Design the pivot pin that joins the two 1 mm stainless arms of a folding hand gauge, entering from above, with 10,000 needed a year. Taking the lower arm's outer face as zero, the arms lie at 0 to 1 mm and 13 to 14 mm; the lower hole is 2.4 mm in diameter and the upper 3.7 mm, each with two flats 2 mm apart, and between them the pin passes ten turning stainless leaves and a cup with round 3.5 mm holes, eleven washers with the upper arm's keyed hole, and a spring of 3.8 mm bore. It must keep the washers from turning and hold the arms against the spring's 13 N and about 50 N when a leaf is pushed, yet fastening it must not squeeze the leaves; it may add 6 mm to the tool's thickness, and is touched by hand, so no plating.

Fastening must not load the leaves, so the pin has a shoulder 1 mm up, on the lower arm's inner face. The 2.3 mm tail passes through that arm and is upset beneath it to a head 3.6 mm across and 1 mm high. The riveting force then runs through the pin and that arm, not the leaves.

Nickel silver is the material: it doesn't gall against stainless, stays white without plating and heads cold.

The shank is 3.4 mm in diameter, 0.1 mm under the leaves' holes. Two flats 1.95 mm apart run through both arms and key the washers with about 2° of free turn. A 0.15 mm chamfer on the shoulder leads it through the stack.

The 5 mm cap, 2.8 mm high, covers the upper hole by at least 0.65 mm all round, and carries a ring groove and a shallow dimple. The smallest section, about 4 mm² in the tail, sees some 13 MPa of direct tension at 50 N.

CAD program (OpenSCAD, mm):

```openscad
// Rivet. As set, with z = 0 at the handle's underside. The lower arm is riveted tight on a shoulder,
// so that the riveter's force and stroke never reach the stack.

$fn = 96;
eps = 0.01;

HANDLE_H = 14;
HANDLE_T = 1;
CAP_D = 5;
CAP_H = 2.8;
CAP_R = 0.5;
GROOVE_D = 4.6;
GROOVE_W = 0.5;
GROOVE_Z = 1.2;
DIMPLE_D = 1.6;
DIMPLE_H = 0.2;
PIVOT_HOLE = 3.5;  // round, in the leaves and the spacer
KEY_W = 2;
TAIL_HOLE = 2.4;  // with the same flats, in the lower arm
RIVET_D = PIVOT_HOLE - 0.1;
RIVET_W = KEY_W - 0.05;
TAIL_D = TAIL_HOLE - 0.1;
SHANK_R = 0.2;
SHOULDER_CHAMFER = 0.15;
UPSET_D = 3.6;
UPSET_H = 1;

top = HANDLE_H + CAP_H;

// points of a quarter arc about c, from angle a to angle b
function arc(c, r, a, b, n = $fn / 4) =
    [for (i = [0:n]) let (t = a + (b - a) * i / n) c + r * [cos(t), sin(t)]];

module rivet() {
    rotate_extrude()
        polygon(concat(
            [[0, -UPSET_H]],
            arc([UPSET_D / 2 - CAP_R, -UPSET_H + CAP_R], CAP_R, -90, 0),
            [
                [UPSET_D / 2, 0],
                [TAIL_D / 2, 0],
                [TAIL_D / 2, HANDLE_T],
                [RIVET_D / 2 - SHOULDER_CHAMFER, HANDLE_T],
                [RIVET_D / 2, HANDLE_T + SHOULDER_CHAMFER]
            ],
            arc([RIVET_D / 2 + SHANK_R, HANDLE_H - SHANK_R], SHANK_R, 180, 90),
            [[CAP_D / 2, HANDLE_H]],
            arc([CAP_D / 2 - CAP_R, top - CAP_R], CAP_R, 0, 90),
            [
                [DIMPLE_D / 2, top],
                [0, top - DIMPLE_H]
            ]
        ));
}

// two flats along the shank
module flats() {
    for (side = [-1, 1])
        translate([0, side * (RIVET_W + CAP_D) / 2, HANDLE_H / 2])
            cube([CAP_D, CAP_D, HANDLE_H], center = true);
}

module groove() {
    translate([0, 0, HANDLE_H + GROOVE_Z])
        difference() {
            cylinder(r = CAP_D, h = GROOVE_W);
            translate([0, 0, -eps])
                cylinder(d = GROOVE_D, h = GROOVE_W + 2 * eps);
        }
}

difference() {
    rivet();
    flats();
    groove();
}
```
